- Housing of a round pressure gauge.
- Datum: gauge axis and the socket face under the case's back, z = 0, forward.
- Socket: 14 mm square stem through the back. Inside, its body covers x = ±8, y = -24.5 to 14.5, with M3 threads at (±4.5, -14) and (0, 11.5).
- Dial: 55 across, at z = 16.5.
- Window: rests on the rim at z = 25.5; skirt bore 57.5, with ribs on a 56.9 circle. Two catches, 4.5 wide, at 30° and 210°, snap outward into the wall between z = 18.0 and 19.4.
- Burst vent: bought rubber plug for a 10 mm hole, flange 12, facing backward.
- Hand load: 100 N on the front or side.
- Indoors, -20 to 60 °C; 200,000 a year.

A deep cup at this volume is a drawing job, in DC01 steel, painted against rust. The window's ribs set the outside at 57. The blank is about √(57² + 4 x 57 x 26) = 96 mm, or 1.7 times the cup, so one draw is enough. The inner corner radius is 2.5.

The wall is 0.7, to bear a hand. I estimate a local peak of 320 MPa near the screws under a side push, so that needs a test. A push on the front puts about 55 N on the upper screw and 23 N on each lower one.

All openings are pierced after the draw, so they stay true. The square hole is 14.6 and clears the stem's square by 0.3 a side. The screw holes are 3.4. The slots are 4.8 x 2 and leave the catches free. The 10 mm vent sits at (17, -8), 4 mm clear of the socket's body.

The model, in FreeCAD:

```python
"""Case."""

from math import radians, tan

import FreeCAD as App
import Part
from FreeCAD import Vector

CASE_D, CASE_T = 57, 0.7
CASE_H, CASE_R = 25.5, 2.5  # inside depth, bottom radius
SQUARE_PLAY, VENT_D, VENT_AT = 0.3, 10, (17, -8)  # if the tube bursts, a rubber plug in the back opens before the window lets go
WINDOW_PLAY = 0.25
CATCH_ANGLE = 30
CATCH_ARM = 6
SLOT_W = 4.8
SLOT_H = 2
BARB_SLOPE = 25
BARB_PLAY = 0.15
SCREWS = [(-4.5, -14), (4.5, -14)]
SQUARE = 14
SQUARE_R = 1
CASE_SCREWS = [*SCREWS, (0, 11.5)]  # on both sides of the stem, so that a push on the window can't peel the back off
CLEAR = {1.6: 1.8, 3: 3.4}  # clearance holes
SLOT_Z = CASE_H - CATCH_ARM - WINDOW_PLAY * tan(radians(BARB_SLOPE)) + BARB_PLAY - SLOT_H / 2


def cup(d, bottom, radius):
    body = Part.makeCylinder(d / 2, CASE_H - bottom, Vector(0, 0, bottom))
    bottom_edge = min(body.Edges, key=lambda e: e.CenterOfMass.z)
    return body.makeFillet(radius, [bottom_edge])


def rounded_box(length, width, height, corner, axis, radius):
    box = Part.makeBox(length, width, height, corner)
    edges = [e for e in box.Edges if abs(e.tangentAt(e.FirstParameter).dot(axis)) > 0.99]
    return box.makeFillet(radius, edges)


side = SQUARE + 2 * SQUARE_PLAY
square = rounded_box(
    side, side, CASE_T, Vector(-side / 2, -side / 2, -CASE_T), Vector(0, 0, 1), SQUARE_R
)
vent = Part.makeCylinder(VENT_D / 2, CASE_T, Vector(*VENT_AT, -CASE_T))
screws = [Part.makeCylinder(CLEAR[3] / 2, CASE_T, Vector(x, y, -CASE_T)) for x, y in CASE_SCREWS]
slots = rounded_box(
    2 * CASE_D,
    SLOT_W,
    SLOT_H,
    Vector(-CASE_D, -SLOT_W / 2, SLOT_Z - SLOT_H / 2),
    Vector(1, 0, 0),
    0.3,
)
slots.rotate(Vector(0, 0, 0), Vector(0, 0, 1), CATCH_ANGLE)

case = cup(CASE_D, -CASE_T, CASE_R + CASE_T).cut(cup(CASE_D - 2 * CASE_T, 0, CASE_R))
for tool in [square, vent, *screws, slots]:
    case = case.cut(tool)

result = case
Part.show(result)
```
